This part winds the hoist string of a toy crane. Distances run forward from the front face of the flange on its axle.

- Axle: 2 mm, knurled, turning at 240 rpm.
- The mast's face lies at -0.8 mm; nothing may rub on it.
- The winch gear, 25.7 mm across, is pressed on the same axle, with its rear face at 7.2 mm.
- A belt pulley 15.5 mm across turns 15 mm below, at 2.7 to 6.7 mm; its hub behind that is 5 mm across.
- String: cotton, 0.6 mm, leading up to a sheave in the plane at 2.7 mm. It must be fastened so that it can be renewed.
- Hook speed 40 to 80 mm/s at every height; travel at least 130 mm.
- String pull 0.15 N, or 3.3 N in a jam.
- 3,000 a year.

Hook speed sets the core. At 4 mm the string lies at a 2.3 mm radius and moves at 58 mm/s, and on a second layer at 73 mm/s. A 5 mm core would reach 85 mm/s on the second layer, over the limit.

The core has 5.5 mm of winding length, about eight turns or 120 mm of string in the first layer. The rest goes on a second.

Only the mast side has a flange, 16 mm across and 1.2 mm thick. The winch gear closes the other end, so the part moulds in acetal without slides. The flange ends at 1.7 mm, 1 mm short of the belt pulley that it overlaps.

The string passes through a 1 mm hole in the flange, outside the core. Its knot lies in a 2.4 mm countersink behind, clear of the mast. The 1.98 mm bore is pressed on the knurl up to the axle's flange.

CAD program (FreeCAD, mm):

```python
"""Drum. The winch gear is its second flange."""

import math
import FreeCAD as App
import Part
from FreeCAD import Vector

DRAFT = 0.6
PRESS = 0.02                    # of the wheels on their knurls, which carry the torque: the thin acetal hubs stretch 1%
LEAD_IN = 0.3                   # chamfer at the mouth of each pressed bore
AXLE_D = 2
STOP_T = 0.6
PRESS_BORE = AXLE_D - PRESS
END_FLOAT = 0.4
BEAM = 10
THRUST_OUT = BEAM / 2 + END_FLOAT / 2           # back of the axle's flange; every _OUT runs forward from the mast's middle plane
HUB_OUT = THRUST_OUT + STOP_T                   # where the hubs begin
WINCH_GEAR_OUT = 13
DRUM_CORE_D, DRUM_FLANGE_D, DRUM_FLANGE_T, DRUM_FLANGE_OUT, DRUM_EYE = 4, 16, 1.2, 6.3, (3.8, 1)
KNOT_SEAT_D = 2.4               # countersink behind the drum's eye: the string's knot lies in it, clear of the mast


def tan(degrees):
    return math.tan(math.radians(degrees))


flange_z, length = DRUM_FLANGE_OUT - HUB_OUT, WINCH_GEAR_OUT - HUB_OUT
core_z, core_r = flange_z + DRUM_FLANGE_T, DRUM_CORE_D / 2
lean = (length - core_z) * tan(DRAFT) / 2
bore_r = PRESS_BORE / 2
profile = [(bore_r + LEAD_IN, 0), (core_r, 0), (core_r, flange_z), (DRUM_FLANGE_D / 2, flange_z), (DRUM_FLANGE_D / 2, core_z),
           (core_r + lean, core_z), (core_r - lean, length), (bore_r, length), (bore_r, LEAD_IN)]
wire = Part.makePolygon([Vector(x, 0, z) for x, z in profile + profile[:1]])
drum = Part.Face(wire).revolve(Vector(0, 0, 0), Vector(0, 0, 1), 360)

eye = Vector(0, -DRUM_EYE[0], flange_z)         # the string is knotted through here before the axle goes in
eye_r, seat_r = DRUM_EYE[1] / 2, KNOT_SEAT_D / 2
drum = drum.cut(Part.makeCone(seat_r, eye_r, seat_r - eye_r, eye))
drum = drum.cut(Part.makeCylinder(eye_r, 2 * DRUM_FLANGE_T, eye))

result = drum.removeSplitter()
Part.show(result)
```
